- The end of a motor connector's shell, which the cable's push-pull plug slides over.
- Datum: the hood's front face, forwards positive. The hood has a 15.4 mm bore, 7.3 deep, and a 2 mm cross pin from above at -2.7, which sets the nose's position.
- Plug: takes a nose of 16.4 mm, 10.8 long. Two opposite fingers slide in 0.4 mm deep tracks from the mouth to 0.5, and catch behind an edge at 3.4 to 4.1.
- Inside: a 13.3 mm contact carrier with a keyway on top that ends at 2. Contact tips reach 6.5, the earth's 8.0. The carrier's face is at 9; each contact stands there in a well of its own, for a plug tower 2.6 mm across. Eight lie on a 9 mm circle, 42 degrees apart, with a wider gap at the keyway, and the earth in the centre.
- A plug turned the wrong way must touch no contact.
- The shell is earthed: a spring on the earth contact presses on the top of its bore at about -5, and the cross pin joins it to the hood. IP54. 12,000 a year.

The locking tracks decide the process. They are hooked shapes in a round surface, slow to mill but easy to cast between two slides, so the nose is die-cast zinc, plated with nickel for wear and contact. Only the shank and the straight bore inside it, as far as the rib, are turned, and the pin hole drilled.

The shank is 15.36 mm, which leaves 0.04 for adhesive in the hood's bore. The pin hole is 0.02 tight. The shoulder stands 0.1 mm off the hood, so that pin and shoulder do not fight over the position.

The bore is 13.4 mm, straight as far as 2, and opens by 1 degree from there to the mouth. Under the tracks that leaves 1.1 mm of wall, and just under 1 mm at the mouth. A cast rib, 2 mm wide, stands in to 5 mm from the axis. It starts at 2, where it stops the carrier, and ends at 10.5, 2.5 mm ahead of the earth contact. A plug turned half round, which the two tracks let on, has the rib between two of its towers: they overlap the rib's end by only 0.02 mm and may slip past. The carrier's face then stops them at 9, since each outer tower stands 12 degrees off the nearest well. That is 1.0 mm before the earth contact.

CAD program (CadQuery, mm):

```python
"""Connector nose."""

import math
import cadquery as cq

LEAD = 0.3  # lead-in chamfers
PRESS = 0.02  # interference of pressed seats
BOND = 0.02  # gap on each side in seats that are bonded with retaining compound
ZINC_DRAFT = 1
BARREL_END = 33.3
LOCK_AT = 30.6
LOCK_D = 2
NOSE_D, NOSE_L = 16.4, 10.8
SHANK_D, SHANK_L, NOSE_GAP = 15.4, 7, 0.1  # the lock pin, not the shoulder, places the nose
TRACKS, TRACK_DEPTH, TRACK_ANGLE = 2, 0.4, 40
TRACK_ANGLES = [180 - TRACK_ANGLE - k * 360 / TRACKS for k in range(TRACKS)]
SOCKET_D = 13.4
KEY_W, KEY_TOP, KEY_FROM = 2, 5, 2  # polarising rib in the nose: width, distance from the axis, and its end, the carrier's stop


def slope(angle):
    return math.tan(math.radians(angle))


def track():
    """One locking track of the nose, seen from outside: open at the mouth, past a ramp, and back behind its barb."""
    wide, barb = (NOSE_D / 2 - TRACK_DEPTH) * math.sin(math.radians(TRACK_ANGLE)), 4.1
    return (
        cq.Workplane("YZ")
        .moveTo(0, barb)
        .lineTo(-wide, barb - 0.7)
        .lineTo(-wide, 0.5)
        .lineTo(wide - 2.4, 0.5)
        .radiusArc((wide, 2.9), -2.4)
        .lineTo(wide, NOSE_L)
        .lineTo(0.8 - wide, NOSE_L)
        .radiusArc((0, barb), -16)
        .close()
    )


def track_floors():
    floor = (
        cq.Workplane("XY")
        .cylinder(2 * NOSE_D, NOSE_D / 2 - TRACK_DEPTH)
        .rotate((0, 0, 0), (0, 0, 1), 180)
        .faces("%CYLINDER")
        .val()
    )
    first = floor.intersect(track().extrude(NOSE_D).val()).Faces()[0]
    return [first.rotate(cq.Vector(0, 0, 0), cq.Vector(0, 0, 1), angle) for angle in TRACK_ANGLES]


def key():
    """The polarising rib: it ends just inside the mouth, ahead of every contact."""
    root, end = NOSE_D / 2 - 0.7, NOSE_L - LEAD
    plan = (
        cq.Sketch()
        .push([(0, (KEY_TOP + root) / 2)])
        .rect(KEY_W, root - KEY_TOP)
        .reset()
        .vertices("<Y")
        .fillet(LEAD)
        .reset()
    )
    return (
        cq.Workplane("XY", origin=(0, 0, KEY_FROM))
        .placeSketch(plan)
        .extrude(end - KEY_FROM, taper=ZINC_DRAFT)
    )


def make_connector_nose():
    shank, outer, bore, lean = SHANK_D / 2 - BOND, NOSE_D / 2, SOCKET_D / 2, (NOSE_L - KEY_FROM) * slope(ZINC_DRAFT)
    nose = (
        cq.Workplane("XZ")
        .polyline([
            (bore + LEAD, -SHANK_L), (shank - LEAD, -SHANK_L), (shank, LEAD - SHANK_L), (shank, NOSE_GAP),
            (outer, NOSE_GAP), (outer, NOSE_L - 0.2), (outer - 0.2, NOSE_L), (bore + lean, NOSE_L),
            (bore, KEY_FROM), (bore, LEAD - SHANK_L),
        ])
        .close()
        .revolve(360, (0, 0, 0), (0, 1, 0))
        .union(key())
    )
    for floor in track_floors():
        nose = nose.cut(cq.Workplane(obj=floor.thicken(2 * TRACK_DEPTH)))
    lock = (
        cq.Workplane("XZ", origin=(0, 0, LOCK_AT - BARREL_END))
        .circle((LOCK_D - PRESS) / 2)
        .extrude(-NOSE_D)
    )
    return nose.cut(lock)


result = make_connector_nose()
```
